The first gear of a micro servo sits on the motor's shaft. The shaft is 1.0 mm, with a straight knurl of eight ridges that brings it to 1.04 mm. It turns at up to 22,000 rpm in both directions and stalls at 1 mN·m.

The mating wheel is acetal: 47 teeth, module 0.2, 20° pressure angle, profile shift −1.26, 9.38 mm over the tips, on a nominal centre distance of 5.5 mm. We need a reduction of about 5.2:1. Taking the pinion's underside as zero, the wheel's teeth run from 0.1 to 1.0 mm, and another gear passes overhead at 2.5 mm. The pinion goes on by a plain push, without glue. Silicone grease, up to 55 °C, two million a year.

Nine teeth against 47 give 5.22:1. The difficulty is the rim round the shaft. With standard teeth the root circle would be 1.3 mm, which leaves 0.16 mm of plastic over the bore. A profile shift of +0.8 lifts the root circle by 0.32 mm, to 1.62 mm. The wheel's teeth are longer than standard and need roots 0.05 mm deeper, which leaves a root circle of 1.52 mm and a rim of 0.27 mm.

That thin ring has to stretch over the knurl: the bore is 0.98 mm and the ridges stand at 1.04. Nylon takes this, and it runs well against an acetal wheel. Injection moulding forms teeth and bore in one shot.

The pinion is 2.0 mm high although the wheel needs only 0.9. The extra length is for grip on the shaft, and 0.5 mm stays free under the gear overhead. A small chamfer at the lower end of the bore starts it on the shaft.

CAD program (CadQuery, mm):

```python
"""Motor pinion."""

from math import acos, cos, degrees, pi, radians, sin, tan
import cadquery as cq

LEAD_IN = 0.15
PINION_PRESS = 0.02
STAGES = [(0.2, 9, 47, 20, 0.8, -1.26, 0.04, 2.4, 9.38),
          (0.25, 10, 38, 20, 0.6, -0.6, 0.06, 3.22, 9.8),
          (0.3, 8, 32, 20, 0.5, -0.5, 0.04, 3.25, 9.84),
          (0.4, 7, 23, 25, 0.3, -0.3, 0.04, 3.76, 9.7)]
CENTRES = [5.5, 6.0, 6.0, 6.0]  # of each stage
ROOT_GAP = 0.25  # in modules
PINION_HEIGHT = 2.0
SHAFT_D = 1.0


def polar(radius, angle):
    return radius * cos(radians(angle)), radius * sin(radians(angle))


def gear_outline(module, teeth, pressure_angle, shift, backlash, tip_r, root_r):
    """Involute teeth with round roots, one of them on +x."""
    angle, step = radians(pressure_angle), 360 / teeth
    base_r = module * teeth / 2 * cos(angle)
    foot_r = max(base_r, root_r + 0.3 * module)
    thickness = pi / 2 + 2 * shift * tan(angle) - backlash / module / 2
    flank = []
    for share in (0, 0.12, 0.35, 0.65, 1):
        radius = foot_r + share * (tip_r - foot_r)
        roll = acos(min(base_r / radius, 1))
        flank.append((radius, degrees(thickness / teeth + tan(angle) - angle - tan(roll) + roll)))
    outline = cq.Workplane("XY").moveTo(*polar(foot_r, -flank[0][1]))
    for k in range(teeth):
        turn = k * step
        rising = [polar(radius, turn - half) for radius, half in flank]
        falling = [polar(radius, turn + half) for radius, half in reversed(flank)]
        outline = (
            outline.spline(rising[1:], includeCurrent=True)
            .threePointArc(polar(tip_r, turn), falling[0])
            .spline(falling[1:], includeCurrent=True)
            .threePointArc(polar(root_r, turn + step / 2), polar(foot_r, turn + step - flank[0][1]))
        )
    return outline.close()


def pinion_outline(stage):
    module, teeth, _, angle, shift, _, backlash, pinion_d, wheel_d = STAGES[stage]
    return gear_outline(module, teeth, angle, shift, backlash, pinion_d / 2, CENTRES[stage] - wheel_d / 2 - ROOT_GAP * module)


result = (
    pinion_outline(0)
    .extrude(PINION_HEIGHT)
    .faces("<Z")
    .workplane(origin=(0, 0, 0))
    .cskHole(SHAFT_D - PINION_PRESS, SHAFT_D + 2 * LEAD_IN / 3, 82)
)
```
